One of four bolts that lock a carrier's door into its frame. Datum: the key's axis and the door's outer face.

A PEEK cam, 2.8 to 5.8 mm deep, drives the bolt by a slot 5.5 wide, whose centre line stands 25 mm from the axis when locked and 16.5 when open. The cam's hub, 19 mm across, runs on to 12.5 deep. Guides 20.6 mm apart lead the bolt, with rails 5.9 deep in front and 10.2 behind. A 4.4 mm peg stands 10.7 mm to one side and 16.9 along from the axis.

The door ends 153.5 from the axis, and the bolt must be inside that when open. The frame starts at 154.5; its pocket ends at 161.7, and its bearing face is 6 deep. The bolt holds about 37 N outward, with a soft seal's push on top, and should draw in a door that stands 2.5 mm out. It runs dry and is washed. 12,000 a year.

The guides and rails ask for a flat bar, so I make it 20 mm wide and 4 thick, between 6.1 and 10.1 deep. Acetal slides dry on the guides and against the PEEK cam, and the bar comes from a simple injection mould.

A 5 mm pin, 3 high, drops into the cam's slot at 25 mm from the axis. The tip is then at 161, which is 6.5 mm past the frame's edge. Open, it draws back 8.5 to 152.5, inside the door.

The tip carries a ramp 4.5 mm long and 2.9 high, enough for a door 2.5 mm out. About 2 mm of flat stays behind it on the frame; 37 N on that strip, 20 mm wide, is about 1 MPa.

Toward the cam the bar narrows to 9 mm. At full width it would strike the peg as it draws back. Open, its end stands 12 mm from the axis, 2.5 clear of the cam's hub.

The model, in FreeCAD:

```python
"""Latch arm."""

import FreeCAD as App
import Part
from FreeCAD import Vector
from math import radians, tan

DRAFT = 1.2
SIDES = (1, -1)
DOOR_H = 307
CAM_PIN = 5
LOCKED_R = 25
REACH = 7.5
ARM_W, ARM_D, ARM_TIP, RAMP = 20, (6.1, 10.1), DOOR_H / 2 + REACH, (4.5, 2.9)
ARM_POCKET = (6, 22, 1.5)
ARM_POCKETS = [(s * 4, y) for s in SIDES for y in range(52, 130, 24)]


def drafted(points, radius, z, depth, angle=DRAFT):
    """Raises an outline from height z, narrowing by the draft."""
    inset = depth * tan(radians(angle))
    return Part.makeLoft([outline(points, radius, z), outline(points, radius, z + depth, inset)], True, True)


def block(width, height, depth, radius, z, at=((0, 0),)):
    """Drafted rectangular pads, ribs or pockets."""
    x, y = width / 2, height / 2
    base = drafted([(-x, -y), (x, -y), (x, y), (-x, y)], radius, z, depth)
    return [base.translated(Vector(*place, 0)) for place in at]


def outline(points, radius, z, inset=0):
    """A closed outline, with its corners rounded.

    The points run counterclockwise round a convex shape. The inset moves
    the sides inwards and keeps the centres of the corners.
    """
    corners = [Vector(x, y, z) for x, y in points]
    arcs = []
    for i, corner in enumerate(corners):
        before = (corner - corners[i - 1]).normalize()
        after = (corners(i + 1) if callable(corners) else corners[(i + 1) % len(corners)]) - corner
        after.normalize()
        centre = corner + (after - before) * (radius / before.cross(after).Length)
        n1 = Vector(before.y, -before.x, 0)
        n2 = Vector(after.y, -after.x, 0)
        middle = (n1 + n2).normalize()
        arcs.append([centre + n * (radius - inset) for n in (n1, middle, n2)])
    edges = []
    for i, arc in enumerate(arcs):
        edges.append(Part.Arc(*arc).toShape())
        edges.append(Part.LineSegment(arc[2], arcs[(i + 1) % len(arcs)][0]).toShape())
    return Part.Wire(edges)


front, back = ARM_D
points = [(s * x, y) for s in SIDES for x, y in ((4.5, LOCKED_R - 4.5), (ARM_W / 2, LOCKED_R + 20), (ARM_W / 2, ARM_TIP))[::s]]
arm = drafted(points, 1.5, front, back - front)
arm = arm.cut(block(*ARM_POCKET, 1, front, ARM_POCKETS))

# the ramp that draws the door onto its gasket
ramp = Part.makePolygon([
    Vector(-ARM_W, ARM_TIP - RAMP[0], front),
    Vector(-ARM_W, ARM_TIP, front),
    Vector(-ARM_W, ARM_TIP, front + RAMP[1]),
    Vector(-ARM_W, ARM_TIP - RAMP[0], front),
])
arm = arm.cut(Part.Face(ramp).extrude(Vector(2 * ARM_W, 0, 0)))

arm = arm.fuse(Part.makeCylinder(CAM_PIN / 2, 3, Vector(0, LOCKED_R, front - 3)))
radius = CAM_PIN / 2 - 1
arm = arm.cut(Part.makeCone(radius, radius - 3 * tan(radians(DRAFT)), 3, Vector(0, LOCKED_R, back), Vector(0, 0, -1)))

result = arm.removeSplitter()
Part.show(result)
```
